The electronics at the end of a small robot joint sit under a removable cap that must keep out dust and splashes to IP54. The housing's rim is a round wall, 77 mm outside and 70 mm inside, cut off on a plane slanted 16° from square, and the cap stops on posts that hold its flat edge 2 mm from that rim. The seal between them must stay with the cap when it is lifted off and clear the cap's locating tabs, which lie on a 69.2 mm circle seen along the joint; 75 are needed a year.

A round wall cut at 16° has an oval rim, so the gasket is oval too. Outside it measures 79.7 × 76.6 mm, which is 76.6 mm round seen along the joint and 0.2 mm inside the housing's edge. The opening is 73.2 × 70.4 mm, so where it meets the cap, centred on the tabs, it clears them by 0.6 mm all round. Its edge is cut square to the sheet and leans 16° to the tabs, which at one end of the oval takes 3 × sin 16° = 0.83 mm across the free foam. The tabs stand at least 48° round from the oval's ends, where it takes up to 3 × sin 16° × cos 48° = 0.55 mm; it still clears them, by 0.05 mm, but only if it is stuck on centrally.

The cap stops on its posts, so the gap is fixed and the seal must fill it with little force. I use closed-cell foam, 3 mm thick when free, which the 2 mm gap squeezes by a third. A firm rubber sheet would push back harder against a light cap.

The foam is self-adhesive and stays on the cap. A laser cuts the flat outline from sheet, so no punch has to be made.

The model, in build123d:

```python
"""Small cap gasket."""

import math
from types import SimpleNamespace
from build123d import *

def columns(**table):
    """One set of named sizes for each column of a table."""
    return [SimpleNamespace(**dict(zip(table, column))) for column in zip(*table.values())]


LARGE_RING, FOREARM_RING, SMALL_RING = RINGS = columns(
    band=(14, 14, 8),
    band_d=(116, 100, 77),
    neck=(110, 94, 72),  # under the band
    socket=(98, 82, 62),
    lip=(6, 6, 5.5),  # the neck's end face
    spigot=(12, 12, 8.5),
    room=(94, 78, 59),  # the cored passage behind the socket
    screw=(4, 4, 3),
    screw_length=(12, 12, 10),
    screws=(8, 8, 8),
    screw_z=(0, 0, 0.8),
    pin=(5, 5, 3),  # twice as long as thick, and half of it in the spigot
    pin_z=(2, 2, 2.5),
)
LARGE, SMALL = columns(
    name=("Large", "Small"),
    ring=(LARGE_RING, SMALL_RING),
    # housing
    d=(116, 77),
    end=(7.5, 4.5),
    port_d=(113, 75),
    blend=(12, 8),
    rim=(34.5, 26),  # the slanted rim, above the port's axis
    rim_slope=(24, 16),
    rim_wall=(4, 3.5),
    deck=(72, 59),  # the face that carries the bearing plate
    # cap: its crown above the port's axis, and how full its shoulder is (2 would be an ellipse)
    crown=(72.5, 64),
    fullness=(3.4, 5.2),
    cap_wall=(2.5, 2),
    # lip ring between housing and output flange
    seal_d=(112, 73), seal_z=(7.5, 6), collar=(104, 66), collar_top=(11, 9),
    # strain-wave gear with crossed-roller bearing, and its two bolt circles
    gear=("SHG-25-100-2SO", "SHF-14-100-2SO"), gear_d=(110, 70), gear_face=(12, 10), gear_foot=(16, 12.5), gear_back=(40, 28), gear_seat=(44, 31.5),
    spline_d=(85, 50), spline_top=(25, 20), teeth_d=(63.5, 35.6), race_d=(89, 54),
    gear_screw=(4, 3), gear_screw_length=(40, 30), gear_circle=(102, 64), gear_screws=(12, 8),
    flange_circle=(77, 44), flange_screw_length=(16, 12), flange_screws=(16, 8), flange_web=(8, 6),
    wave_bore=(28, 17), wave_top=(28, 22),
    # lip ring on the rotor shaft, in the plate that shuts the gear's grease in
    shaft_seal_bore=(32, 20), shaft_seal_d=(42, 26),
    # frameless motor
    stator_d=(94, 50), stator_bore=(59, 30), stack=((51, 65), (39, 52)), winding_d=(90, 47), rotor_bore=(40, 20),
    # rotor bearings, hollow shaft and cable tube
    bearing=("6805", "6802"), bearing_bore=(25, 15), bearing_d=(37, 24), bearing_width=(7, 5), inner_ring=(28.8, 17.9),
    shaft_bore=(22, 12), tube_stock=(21, 11), tube_d=(20, 10), tube_bore=(17, 8), dish=(3, 1.5),
    # the cable tube's own bearing, in the top of the brake hub
    tube_bearing=("6704", "6700"), tube_bearing_d=(27, 15), tube_inner_ring=(22, 11.4),
    # bearing plate, and its window for the motor's wires and their plug
    plate=(5, 5), plate_d=(106, 67), plate_screw=(3, 2.5), plate_screw_length=(10, 10), plate_circle=(100, 59),
    lead_radius=(38, 19), window=((26, 11), (12, 7)),
    # brake and encoders
    star_d=(50, 29), star=(2.5, 2), star_bore=(30, 18), star_hub=(38, 22), star_arm=(6, 4.5), encoder_d=(39, 26),
    solenoid=((22, 12, 12), (15, 10, 10)), unit_screw=(2.5, 2),
    pin_force=((0.3, 0.6), (0.15, 0.3)),  # newtons on the solenoid's pin, engaged and pulled back
    # The star is gripped between two bronze washers by a disc spring: (sheet, free height, fitted height, newtons).
    # At a friction of 0.15 it slips at 2.1 and 0.33 N m, which is 212 and 33 at the joint: over the peak torque, and under the gears' momentary 369 and 54.
    brake_spring=((0.7, 1.5, 1, 410), (0.35, 0.8, 0.5, 110)),
    # retaining rings on the brake hub (DIN 471) and in the bearing plate: thickness, and depth of the groove
    clip=(1.5, 1.2), clip_groove=(0.7, 0.5),
    # drive board on three posts
    post_radius=(44, 26.5), post=(27, 23), post_stud=(5, 4), cap_post=(18, 15), post_flats=(5.5, 5), board_d=(98, 61), board_hole=(20, 12),
    # sockets on the board: (kind, ways, angle, radius); port and centre stand between their two power contacts
    sockets=(dict(port=("ZH", 3, 34, 33), centre=("ZH", 3, 125, 20), motor=("VH", 6, 270, 32), brake=("PH", 2, 90, 39), encoder=("PH", 6, 180, 39)),
             dict(port=("ZH", 3, 40, 20), centre=("ZH", 3, 130, 14), motor=("XH", 3, 300, 17), brake=("PH", 2, 88, 22.5), encoder=("PH", 6, 188, 22))),
    wire=(2.4, 1.8), motor_wire=(1.5, 1.2),
    # N m at the joint. Large: the motor's 1.6 and 1.9, times 101 and 0.78; its gear bears 140 and 204. Small: the gear's own limits.
    rated=(125, 11), peak=(150, 28),
)
GASKET = 3


def cos(degrees):
    return math.cos(math.radians(degrees))


s = SMALL

with BuildPart() as part:
    with BuildSketch():
        for radius, mode in ((s.d / 2 - 0.2, Mode.ADD), (s.d / 2 - s.rim_wall + 0.2, Mode.SUBTRACT)):
            Ellipse(radius / cos(s.rim_slope), radius, mode=mode)
    extrude(amount=GASKET)

result = part.part
```
